- Joins a gearbox to the upper cardan joint that turns a robot's tool.
- Datum: the centre of the cardan cross.
- Gearbox output face: 46 from the centre, 80 across, with a 40 mm recess, 6 deep. On a 63 circle it has six M6 threads at 45°, 90°, 135°, 225°, 270° and 315°, and at 0° a dowel hole of 6.1, 8 deep. Nothing may be pressed into the gearbox.
- Cross: two needle cups, 19 × 10, outer faces 26 from the centre, each held by a DIN 472 circlip (groove 20 × 1.1).
- The mating fork's ears reach 32.5 from the centre and swing up to 55°.
- Load: 120 N m, reversing; up to 4 kN on each cup in work, and up to 10 kN when the telescopic shaft under the joint runs onto an end buffer.
- Dry hall, 60 a year.

The piece is a flange with two ears. I turn it from stainless 420 bar, bought quenched and tempered, then mill the ears. Nothing is hardened afterwards, so the cup bores stay true.

The ears stand 32 apart and are 25 wide, within a 60 mm round. The cups lie wholly inside them, in 18.98 bores. Under 4 kN, 30 mm above the root fillet, an ear sees about 95 MPa in bending. The end buffer's 10 kN makes that at most 240 MPa; the bar, of grade QT800, yields at 600. Beside the ears the floor lies 33 from the centre, half a millimetre beyond the mating fork's reach. Between them it lies 32 from the centre. There the fork's tips come down to 30 × sin 55° + 12.5 × cos 55° = 31.7 at full swing, a quarter of a millimetre clear; at 57° they would touch.

The 80 mm flange fills the remaining 13. Six M6 heads sit in it, beside the ears. At 14 N m they hold about 6 × 11.7 kN × 0.15 × 31.5 mm = 330 N m by friction. A 39.96 spigot centres it. The dowel is pressed into this piece, 9 deep, and only slides into the gearbox.

The part in build123d (millimetres):

```python
"""Drive yoke. It takes the gearbox's ISO 9409-1-63 output."""

from math import cos, radians, sin, sqrt
from types import SimpleNamespace
from build123d import *

SHOULDER_R = 275  # centre line to shoulder axis
ARM_TILT = 9
ELBOW_X, ELBOW_DROP = 502, 53  # elbow balls: along the tube and under it
FOREARM = 1100  # ball to ball
WRIST_R = 115  # tool axis to the line of the wrist balls
CLEAR = {4: 4.5, 5: 5.5, 6: 6.6, 8: 9, 10: 11, 12: 13.5}
COUNTERBORE = {6: 11, 10: 17.5, 12: 20}
LEAD = 0.8
REGISTER_PLAY = 0.04
PIN_TIGHT = 0.02  # a pressed dowel's hole is reamed so much under size
PIN = 6
PIN_DEEP = 9
PLATE_T = 45
HANG = 110  # shoulder axis under the plate
TURN_GEAR = SimpleNamespace(
    ratio=16, last=4, out_d=80, out_t=18, out_pcd=63, out_m=6, out_at=(45, 90, 135, 225, 270, 315), out_deep=14, out_pin=(31.5, 0), out_recess=40,
    nose=7, pilot=110, seat=29, flange=145, flange_t=8, pcd=135, m=5, at=[q + a for q in range(0, 360, 90) for a in (-15, 15)],
    body=94, body_end=109, neck=104, neck_end=164, neck_at=(), square=115, corner=4, face=202,
    bearing=(60, 85, 17), gear_w=40, ring=76, first_ring=76, first_w=14, in_bearing=(25, 47, 12), hub=48, clamp_x=-16)
TOOL_T = 15
TOOL_Z = -54
TOOL_STUD = 35
CROSS_OVER_SHOULDER = 80
YOKE_D = 60
YOKE_GAP = 32
YOKE_W = 25
YOKE_FILLET = 3
YOKE_THROAT, YOKE_ROOT = 32, 33  # from the cross: floor between the eyes, floor beside them
NEEDLE = SimpleNamespace(od=19, l=10, d=2.5, n=16, floor=1.7, seal=17, seal_l=3, at=26, seat=18.98)
CLIP = SimpleNamespace(t=1, groove=20, slot=1.1, lug=3.9, b=2.2, hole=2, gap=5)  # DIN 472, behind each cup
WRIST_Z = TOOL_STUD - TOOL_T - TOOL_Z
ELBOW_R = SHOULDER_R + ELBOW_X * cos(radians(ARM_TILT)) + ELBOW_DROP * sin(radians(ARM_TILT))
ELBOW_Z = WRIST_Z + sqrt(FOREARM**2 - (ELBOW_R - WRIST_R) ** 2)
SHOULDER_Z = ELBOW_Z - ELBOW_X * sin(radians(ARM_TILT)) + ELBOW_DROP * cos(radians(ARM_TILT))
PLATE_Z = SHOULDER_Z + HANG
PLATE_TOP = PLATE_Z + PLATE_T
UPPER_CROSS_Z = SHOULDER_Z + CROSS_OVER_SHOULDER
TURN_OUTPUT_Z = PLATE_TOP - TURN_GEAR.seat
DOWN = (Align.CENTER, Align.CENTER, Align.MAX)


def polar(r, angle):
    return r * cos(radians(angle)), r * sin(radians(angle))


def circle_of(pcd, angles):
    return [polar(pcd / 2, a) for a in angles]


def at_height(z, points):
    return [(x, y, z) for x, y in points]


def outline(corners, plane=Plane.XY):
    """A sketch from corners (x, y) or (x, y, radius)."""
    with BuildSketch() as sketch:
        Polygon(*[c[:2] for c in corners], align=None)
        for x, y, r in (c for c in corners if len(c) == 3):
            fillet(sketch.vertices().sort_by_distance((x, y, 0))[0], r)
    return plane * sketch.sketch


def section(*corners):
    """Half section (radius, z) of a round piece."""
    return outline(corners, Plane.XZ)


def hole(d, depth):
    Cylinder(d / 2, depth, align=DOWN, mode=Mode.SUBTRACT)


def lead_in(d):
    Cone(d / 2 - LEAD, d / 2 + LEAD, 2 * LEAD, align=DOWN, mode=Mode.SUBTRACT)


def facing(point, way, x_dir=None):
    """A place whose z points that way: out of a hole, or toward a screw's head."""
    return Plane(point, x_dir=x_dir, z_dir=way).location


FLIP = Rot(180, 0, 0)


def eyes(x):
    """A place in each eye of a yoke, looking out."""
    return [facing((side * x, 0, 0), (side, 0, 0)) for side in (1, -1)]


def forked(corners, root_r=YOKE_FILLET):
    """A yoke: the turned blank with its two eyes cut out. Origin in the cross's centre, eyes on x, foot toward -z."""
    top, far = YOKE_W / 2, YOKE_D
    with BuildPart() as yoke:
        revolve(section(*corners), Axis.Z)
        with BuildSketch(Plane.YZ):
            add(outline([(far, -2 * far), (far, -YOKE_ROOT), (top, -YOKE_ROOT, root_r), (top, 0), (-top, 0), (-top, -YOKE_ROOT, root_r), (-far, -YOKE_ROOT), (-far, -2 * far)]))
            Circle(top)
        extrude(amount=far, both=True, mode=Mode.INTERSECT)
        extrude(section((-YOKE_GAP / 2, far), (-YOKE_GAP / 2, -YOKE_THROAT, YOKE_FILLET), (YOKE_GAP / 2, -YOKE_THROAT, YOKE_FILLET), (YOKE_GAP / 2, far)), far, both=True, mode=Mode.SUBTRACT)
        Cylinder(NEEDLE.seat / 2, 2 * far, rotation=(0, 90, 0), mode=Mode.SUBTRACT)
        with Locations(*eyes(NEEDLE.at + CLIP.slot)):
            hole(CLIP.groove, CLIP.slot)
        with Locations(*eyes(YOKE_D / 2 + LEAD)):
            lead_in(NEEDLE.seat + 2 * LEAD)
    return yoke.part


EYE_TOP = YOKE_W / 2 + 0.5  # the blank's end, before the eyes are rounded
DRIVE_FACE = UPPER_CROSS_Z - TURN_OUTPUT_Z
DRIVE_SINK = 6


def drive_yoke_section():
    r, flange, spigot = YOKE_D / 2, TURN_GEAR.out_d / 2, (TURN_GEAR.out_recess - REGISTER_PLAY) / 2
    return [(0, EYE_TOP), (r, EYE_TOP), (r, -YOKE_ROOT), (flange, -YOKE_ROOT), (flange, DRIVE_FACE), (spigot, DRIVE_FACE), (spigot, DRIVE_FACE - 4 + LEAD), (spigot - LEAD, DRIVE_FACE - 4), (0, DRIVE_FACE - 4)]


gear = TURN_GEAR
with BuildPart() as yoke:
    add(forked(drive_yoke_section()))
    with Locations(*at_height(-YOKE_ROOT, circle_of(gear.out_pcd, gear.out_at))):
        hole(CLEAR[6], -DRIVE_FACE)
        hole(COUNTERBORE[6], DRIVE_SINK)
    with Locations(Pos(*gear.out_pin, DRIVE_FACE) * FLIP):
        hole(PIN - PIN_TIGHT, PIN_DEEP)

result = yoke.part
```
